Under each rear arm of a small drone, a blue LED shines down so that the pilot can tell tail from nose. I need the window that closes its housing. Two per drone make 100,000 a year.

Work from the housing's lower end face, which is round and 6.2 mm across. A bore of 4.2 mm runs up from it, with a 0.3 mm chamfer at the mouth and half a degree of taper. The tip of the 3 mm LED is 2.8 mm up the bore; don't touch it. Heat is negligible at 10 mA.

The window must pass the light, keep dust out and survive a 10 N knock from below. It should look like part of the housing, with no edge that catches a finger.

Clear polycarbonate passes the light and resists a knock without cracking. The piece is a small plug with a flange, moulded with its parting at the back of the flange, so no parting line crosses the visible face.

The plug is 4 mm across, 0.1 mm a side smaller than the bore, and reaches 1.2 mm up. That centres the lens and leaves 1.6 mm to the LED. A small taper at its tip helps it in.

The flange is 6 mm across, just inside the 6.2 mm housing, so its edge never overhangs. It is 1.1 mm thick, and its lower edge is rounded by 0.7 mm to run into the housing's shape. The knock goes through the flange into the end face, not into the glue: 10 N on the ring outside the chamfer, about 10 mm², is 1 MPa.

The part in CadQuery (millimetres):

```python
"""Lamp lens."""

import cadquery as cq

LAMP_D = 6.2
LAMP_BORE = 4.2


def turned(*points):
    """A profile of (radius, z), revolved about z."""
    return cq.Workplane("XZ").polyline(points).close().revolve(360, (0, 0, 0), (0, 1, 0))


lens = (
    turned(
        (0, -1.1),
        (LAMP_D / 2 - 0.15, -1.1),
        (LAMP_D / 2 - 0.1, 0),
        (LAMP_BORE / 2 - 0.1, 0),
        (LAMP_BORE / 2 - 0.14, 1),
        (LAMP_BORE / 2 - 0.3, 1.2),
        (0, 1.2),
    )
    .faces("<Z")
    .edges()
    .fillet(0.7)
)

result = lens
```
